Each side of a tracked hull-cleaning robot is closed by a cover that also holds the outer ends of its two roller axles. Measured from the robot's middle plane, the hull and the centre between the axles, four 10 mm pins end at 206 mm (±59 along, 33 up; ±96 along, 118.5 up) and take M5 screws; the axles end there too, at ±157 along and 56 up, in spacers with a 14 mm tail that starts at 200 mm, and a removable 10 mm brush journal passes right through at 0 along, 33 up. Road wheels turn on the lower two pins and on the journal; their hubs end at 196.5 mm, and the cover has to keep them on. Track pull and the robot's weight together may load each axle end with up to 175 N; we need 400 a year, for salt water and sun.

The sockets have to line up with seven shafts on every cover, and a moulding repeats that without jigs. ASA stands the sun. The cover is a shallow tray, 406 x 103 mm and 12 mm deep with a 3 mm face, parted at its rim.

Inside, 15 mm sockets centre the pins and 19 mm ones hold the spacer tails. Those at the lower pins and round the journal reach the rim, 0.5 mm from the road wheels' hubs, and so keep the wheels on. An axle's 175 N on a tail 14 mm wide and 5.5 mm long is about 2.3 MPa. The brush journal gets a plain 10.2 mm hole, so that it can be drawn outward with the cover in place.

Lengthwise ribs, 3.5 mm high, stiffen the face. The one at axle height is 8 mm wide and is cored from behind, to avoid a thick lump that would sink. It runs into a 4 mm high boss at each axle, recessed 11 mm wide, so that washer and screw head don't stand out and catch.

The part in CadQuery (millimetres):

```python
"""Side cover. The outer face is z = 0, and y is the height above the hull."""

import math
import cadquery as cq

SIDES = (-1, 1)  # left, right
DRAFT = 1
LEAST_DRAFT = 0.6
CLEAR = {3: 3.4, 4: 4.5, 5: 5.5}  # ISO 273 medium
AXLE_Y, AXLE_Z, AXLE_D = 157, 56, 10
ROAD_Y, ROAD_Z = 59, 33
POST_Y, POST_Z = 96, 118.5
COVER_X, COVER_T, COVER_DEPTH = 209, 3, 12
COVER_LOW, COVER_HIGH, COVER_END_Y, COVER_END_R, COVER_ARCH_R = 24, 127, 163, 40, 150
RIB_W, RIB_H = 4.5, 3.5
RIBS = [(42, 184), (72, 190), (88, 178), (104, 150)]  # height, half length
AXLE_RIB_W, AXLE_RIB_CORE, AXLE_BOSS_D, AXLE_RECESS = 8, 3, 19, 11  # the broad rib runs into a round boss at each axle screw
COVER_VENT, COVER_VENT_D = (-68, 97), 3
SOCKET_H, SOCKET_D = 6, 15
FUNNEL_D = 19
FUNNEL_SEAT = 14
COVER_IN = COVER_X - COVER_T
SOCKET_X, COVER_BACK = COVER_IN - SOCKET_H, COVER_X - COVER_DEPTH
PINS = [(y, z) for r, z in ((ROAD_Y, ROAD_Z), (POST_Y, POST_Z)) for y in (-r, r)]
BUSH_BORE = 10.2


def tan(angle):
    return math.tan(math.radians(angle))


def boss(d, height, draft=LEAST_DRAFT):
    """A drafted boss or core pin that stands on z = 0; with a negative height it hangs."""
    return (
        cq.Workplane("XZ")
        .polyline([(0, 0), (d / 2, 0), (d / 2 - abs(height) * tan(draft), height), (0, height)])
        .close()
        .revolve(360, (0, 0, 0), (0, 1, 0))
    )


def cover_arch_y():
    """Where the top edge of a side cover starts to fall."""
    drop = COVER_ARCH_R - (COVER_HIGH - COVER_LOW - COVER_END_R)
    return COVER_END_Y - math.sqrt((COVER_ARCH_R - COVER_END_R) ** 2 - drop ** 2)


def cover_outline(inset=0):
    start = cover_arch_y()
    turn = math.asin((COVER_END_Y - start) / (COVER_ARCH_R - COVER_END_R))

    def end(s, angle):
        """A point on the round end, by its angle from the top."""
        r = COVER_END_R - inset
        return s * (COVER_END_Y + r * math.sin(angle)), COVER_LOW + COVER_END_R + r * math.cos(angle)

    def arch(s, angle):
        """A point on the falling top edge, by its angle from the top."""
        r = COVER_ARCH_R - inset
        return s * (start + r * math.sin(angle)), COVER_HIGH - COVER_ARCH_R + r * math.cos(angle)

    return (
        cq.Workplane("XY", origin=(0, 0, -COVER_DEPTH))
        .moveTo(COVER_END_Y, COVER_LOW + inset)
        .threePointArc(end(1, (math.pi + turn) / 2), end(1, turn))
        .threePointArc(arch(1, turn / 2), (start, COVER_HIGH - inset))
        .lineTo(-start, COVER_HIGH - inset)
        .threePointArc(arch(-1, turn / 2), end(-1, turn))
        .threePointArc(end(-1, (math.pi + turn) / 2), (-COVER_END_Y, COVER_LOW + inset))
        .close()
    )


def axle_rib_core():
    return (
        cq.Workplane("XY", origin=(0, AXLE_Z, -COVER_T))
        .slot2D(2 * AXLE_Y - FUNNEL_D - 1, AXLE_RIB_CORE)
        .extrude(RIB_H, taper=10)
    )


axles = [(s * AXLE_Y, AXLE_Z) for s in SIDES]

cover = cover_outline().extrude(COVER_DEPTH, taper=DRAFT).faces(">Z").edges().fillet(COVER_T)
cover = cover.cut(cover_outline(COVER_T - 0.5).extrude(COVER_DEPTH - COVER_T, taper=DRAFT))

for z, half, width in [*((z, half, RIB_W) for z, half in RIBS), (AXLE_Z, AXLE_Y, AXLE_RIB_W)]:
    cover = cover.union(
        cq.Workplane("XY", origin=(0, z, 0)).slot2D(2 * half, width).extrude(RIB_H, taper=15)
    )
cover = cover.faces(">Z").edges().fillet(1.3)

for y, z in axles:
    cover = cover.union(boss(AXLE_BOSS_D, RIB_H + 0.5, 15).translate((y, z, 0)))
cover = cover.faces(">Z").edges().fillet(1)
for y, z in axles:
    cover = cover.cut(boss(AXLE_RECESS, RIB_H + 1, -3 * DRAFT).translate((y, z, 0)))
cover = cover.cut(axle_rib_core())

for y, z in [*PINS, (0, ROAD_Z)]:
    height = COVER_IN - (COVER_BACK if z == ROAD_Z else SOCKET_X)
    cover = cover.union(boss(SOCKET_D, -height).translate((y, z, -COVER_T)))
    cover = cover.cut(boss(AXLE_D + 0.4, -height, -DRAFT).translate((y, z, -COVER_T)))

for y, z in axles:
    cover = cover.union(boss(FUNNEL_D, -SOCKET_H).translate((y, z, -COVER_T)))  # seats of the axle spacers
    cover = cover.cut(boss(FUNNEL_SEAT + 0.15, -SOCKET_H, -LEAST_DRAFT).translate((y, z, -COVER_T)))

holes = (
    cq.Workplane("XY")
    .pushPoints([*PINS, *axles])
    .circle(CLEAR[5] / 2)
    .pushPoints([(0, ROAD_Z)])
    .circle(BUSH_BORE / 2)  # seat of the brush stub
    .pushPoints([COVER_VENT])
    .circle(COVER_VENT_D / 2)
    .extrude(-COVER_DEPTH)
)

result = cover.cut(holes)
```
